Over each of two upright exhaust pipes in a silicon furnace, something must keep leaking melt out of the pipe and out of the gap between the pipe and a tray collar round it. The pipe is 120 mm outside; measured down from its open end, gas windows run from 20 to 70 mm and the collar, 148 mm outside, has its brim at 80 mm. Drips fall along a wide ring that passes 30 to 45 mm from the pipe's axis, a live heater's edge passes 105 mm from that axis, a turning dish comes down to 40 mm above the pipe's end, and the cap comes off for cleaning in a hot argon furnace that needs 200 of them a year.

A drip has to land outside the 148 mm collar, so the cap is 170 mm across and overhangs the collar by 11 mm all round. That still leaves 20 mm to the live heater.

It is turned from graphite bar in two holdings, top and underside. The roof is 15 mm thick and rests on the pipe's end, 25 mm below the dish at its lowest. Below the roof a 121 mm socket, 10 mm deep, centres the cap on the 120 mm pipe with half a millimetre a side; weight holds it.

The next 10 mm opens out to 155 mm. This leaves a thin skirt whose lower edge is 17 mm away from the pipe, so a drop creeping under the rim falls off there before it can reach the pipe. The skirt ends 20 mm below the pipe's end, exactly at the top of the windows, and leaves them fully open.

CAD program (build123d, mm):

```python
"""Exhaust cap, upright: Z = 0 is the skirt's lower edge, and the pipe's open end meets the roof at Z = 20."""

from build123d import *

PLAY = 1  # on the diameter, between stacked graphite pieces
EDGE = 1  # chamfer of the small turned pieces
PIPE_D = 120
CAP_D, CAP_H, CAP_SKIRT_D, CAP_STEP = 170, 35, 155, 10  # sheds a leak past pipe and collar into the tray
UP = (Align.CENTER, Align.CENTER, Align.MIN)

with BuildPart() as cap:
    Cylinder(CAP_D / 2, CAP_H, align=UP)
    chamfer(cap.edges().filter_by(GeomType.CIRCLE), EDGE)
    with Locations(-Plane.XY):
        CounterBoreHole((PIPE_D + PLAY) / 2, CAP_SKIRT_D / 2, CAP_STEP, 2 * CAP_STEP)

result = cap.part
```
